Around its lens, a camera has a black front plate that lets infrared through. LEDs shine from behind this plate, and their light must not creep through it into the lens. Your part lines the hole and finishes it to the eye.

Measure from the back of the plate, on the lens axis. The plate is 1.6 mm thick, with a 20 mm hole. The lens barrel is 14 mm across and ends 0.7 mm forward. Its front glass is 10.5 mm across, with the edge 0.2 mm behind the datum, and it sees 108° from corner to corner. A foam ring, 14 by 21 mm and 3 mm thick, stands on a collar 3.3 mm behind the datum; your part must squeeze it by 20 to 35%. Below the lens, a sensor's window begins 11.2 mm from the axis.

No load but the foam's 1 N. Indoors; 50,000 a year.

Opaque ABS between plate and lens blocks the light that travels inside the plate. The part is a plain ring, moulded with its gate on the hidden flange.

Its body is 19.8 mm across and fills the hole with 0.1 mm of room. A flange 1.1 mm thick and 22 mm across lies behind the plate, where glue does not show, and clears the sensor's window by 0.2 mm. The flange leaves the foam 3.3 − 1.1 = 2.2 mm, a squeeze of 27%, and closes the path from the LEDs.

The bore is 14.8 mm, 0.4 mm clear of the barrel all round. Toward the front it opens as a funnel to 17.6 mm. The steepest ray, 54° from the axis, leaves the edge of the glass 2.1 mm below the ring's top and is there 5.25 + 2.1 × 1.38 = 8.1 mm out. The funnel's radius is 8.8 mm, so the corners of the picture stay clear. The ring stands 0.3 mm proud of the plate.

CAD program (build123d, mm):

```python
"""Lens trim."""

from collections import namedtuple
from build123d import *

LEAD_IN = 0.3
PLAY = 0.1
FACE_T = 1.6
TRIM_D, TRIM_FUNNEL, TRIM_BORE, TRIM_PROUD, TRIM_DEPTH = 20, 17.6, 14.8, 0.3, 1.2
FLANGE_W = 1.1
FLANGE_T = 1.1
ARC = "arc"
Via = namedtuple("Via", "a b")


def outline(*corners, on=Plane.XZ, centre=(0, 0)):
    """A closed sketch. ARC between two corners is an arc about the centre; a Via is a point that an arc passes."""
    edges, start, way = [], corners[0], None
    for corner in (*corners[1:], corners[0]):
        if corner == ARC:
            way = ARC
        elif isinstance(corner, Via):
            way = tuple(corner)
        else:
            if way == ARC:
                a, b = Vector(start) - Vector(centre), Vector(corner) - Vector(centre)
                way = Vector(centre) + (a + b).normalized() * a.length
            edges.append(Edge.make_line(start, corner) if way is None else Edge.make_three_point_arc(start, way, corner))
            start, way = corner, None
    with BuildSketch(on) as sketch:
        make_face(edges)
    return sketch.sketch


r, top = TRIM_D / 2 - PLAY, FACE_T + TRIM_PROUD
with BuildPart() as trim:
    revolve(outline((TRIM_BORE / 2 + LEAD_IN, -FLANGE_T), (r + FLANGE_W, -FLANGE_T), (r + FLANGE_W, 0), (r, 0), (r, top - 0.2), (r - 0.2, top), (TRIM_FUNNEL / 2, top),
                    (TRIM_BORE / 2, top - TRIM_DEPTH), (TRIM_BORE / 2, LEAD_IN - FLANGE_T)), Axis.Z)

result = trim.part
```
